Two of these, 2,000 a year, keep a cylinder's moving plate square and share 197 N of side load at its top face, in paper dust and with no added oil. Heights count from the rear face of the 53 mm body: a bronze bush with an 18 mm bore reaches from 18.5 to 48.5, a wiper sits above it, and the retracted plate, of steel, lies from 54 to 62 with a 16 mm hole for the rod, chamfered 0.2 mm at its lower edge; the stroke is 20 mm upward. Retracted, the rod must show at least 5 mm below the 8 mm frame plate under the body, as a sign that the plate is down, and may pass the frame by 15 mm.

Bending does not decide the diameter: half of 197 N, 33.5 mm beyond the bush, gives only 6 MPa in an 18 mm rod. The bush does, and the rod is left 0.08 mm under 18 before its chrome.

The length is 76 mm. Retracted, 14 mm stands out of the body and 6 mm shows below the frame. Fully out, the end is still 12.5 mm below the bush, so the bush stays filled.

The upper end is a 16.04 mm spigot, pressed into the plate until the shoulder seats on 41 mm². That fixes depth and squareness without a screw. A relief groove, 15.6 mm across, lets the grinding wheel run out at the shoulder.

C45 is turned, then ground between centres so that shaft and spigot share an axis. Hard chrome resists dust on the shaft; the spigot stays bare to keep its fit.

The part in build123d (millimetres):

```python
"""Guide rod. Its z counts up from its lower end, which lies 14 mm below the body's rear face when retracted."""

import math
from build123d import *

LEAD_IN, EDGE = 0.5, 0.3  # chamfers
PLATE_T = 8
GUIDE_D, GUIDE_L = 18, 76
GUIDE_PLAY = 0.08  # off each guide rod before its chrome
SPIGOT_D = 16
SPIGOT_PRESS = 0.04  # ground spigot in a bored hole: it takes 9 kN at most to press, and its shoulder bears 17
RELIEF_D, RELIEF_W = 15.6, 1.3  # for the grinding wheel
CENTRE_D, CENTRE_ANGLE = 4, 60
UP = (Align.CENTER, Align.CENTER, Align.MIN)
DOWN = (Align.CENTER, Align.CENTER, Align.MAX)
REAR_FACE = Plane((0, 0, 0), x_dir=(1, 0, 0), z_dir=(0, 0, -1))


def rims(part, d, z):
    """The round edges of diameter d at height z."""
    return part.edges().filter_by(GeomType.CIRCLE).filter_by(lambda e: abs(2 * e.radius - d) < 1e-3 and abs(e.arc_center.Z - z) < 1e-3)


def outer_groove(d, root, w, z):
    """The ring that a groove of width w, centred at z, takes from a disc of diameter d."""
    with BuildPart() as ring:
        with Locations((0, 0, z)):
            Cylinder(d / 2, w)
            Cylinder(root / 2, w, mode=Mode.SUBTRACT)
    return ring.part


shaft, spigot = GUIDE_D - GUIDE_PLAY, SPIGOT_D + SPIGOT_PRESS
with BuildPart() as rod:
    Cylinder(shaft / 2, GUIDE_L - PLATE_T, align=UP)
    Cylinder(spigot / 2, GUIDE_L, align=UP)
    chamfer(rims(rod, shaft, 0), LEAD_IN)
    chamfer(rims(rod, spigot, GUIDE_L), EDGE)
    add(outer_groove(GUIDE_D, RELIEF_D, RELIEF_W, GUIDE_L - PLATE_T + RELIEF_W / 2), mode=Mode.SUBTRACT)
    with Locations(REAR_FACE, Plane.XY.offset(GUIDE_L)):  # centres for grinding
        Cone(0, CENTRE_D / 2, CENTRE_D / 2 / math.tan(math.radians(CENTRE_ANGLE / 2)), align=DOWN, mode=Mode.SUBTRACT)

result = rod.part
```
